- Job: show the electrical ratings, explosion-protection marking and serial number of a painting robot for its whole life.
- Place: the flat front of the robot's cast aluminium pedestal, 188 mm wide and 120 mm high from the floor. It leans back by 1.2°. The lowest 12 mm belongs to the feet.
- The wall behind is 5 mm thick and holds air above booth pressure, so nothing may pierce it.
- The text needs at least 100 cm².
- It carries no load, but shoes, trolleys and cleaning cloths brush past.
- Surroundings: paint mist, solvent vapour and wiping with solvent.
- 200 a year.

The wall must stay airtight and the plate carries nothing, so it is bonded and has no holes. A flat back suits the leaning face, since the plate simply leans with it.

It is 140 × 83 mm, which gives 116 cm² for text. It leaves more than 20 mm of bare wall at each side and stays above the feet. The 0.8 mm thickness keeps the edge low, so that a passing cloth or shoe has little to catch. Corners have a 1.5 mm radius, because a sharp corner is where a bonded plate starts to lift.

Aluminium 5052 sheet doesn't rust and expands like the wall behind it, which spares the bond. The blank is laser cut, and painted on its front only. At 200 a year a cutting program costs less than a blanking tool.

Solvent would wipe off ordinary print, so the text is engraved 0.2 mm deep, through the paint, and filled with dark paint. Where the filling wears away, the engraving can still be read. Each plate has its own serial number, so the program draws the blank, and the text comes from the engraver's file.

On ordinary glue alone the plate would not be earthed, and charged paint mist could load it. Over 0.1 mm of glue it has about 3 nF, which at 1 kV stores 1.5 mJ, while solvent vapour can ignite from about 0.2 mJ. So its back stays unpainted, and a spot of silver-filled epoxy, 10 mm across, joins its middle to the earthed pedestal. The fitter sands both faces bright there just before bonding, and the glue all round keeps solvent away from the spot. There must be less than 1 MΩ between plate and pedestal. One engraved dot stays unfilled, so that a meter's probe can reach the metal to check this on each robot.

CAD program (OpenSCAD, mm):

```openscad
// Rating plate, drawn lying on its back: x runs across the wall from the pedestal's middle, y up its slope from 2 mm below the floor.

$fn = 96;

PLATE_THICK = 0.8;  // the back stays bare, for the earthing spot; the text is engraved 0.2 deep in the front, from a file for each serial number

module oblong(u0, u1, v0, v1, r) {
    translate([u0 + r, v0 + r])
        offset(r = r)
            square([u1 - u0 - 2 * r, v1 - v0 - 2 * r]);
}

linear_extrude(height = PLATE_THICK)
    oblong(-69, 71, 25, 108, 1.5);
```
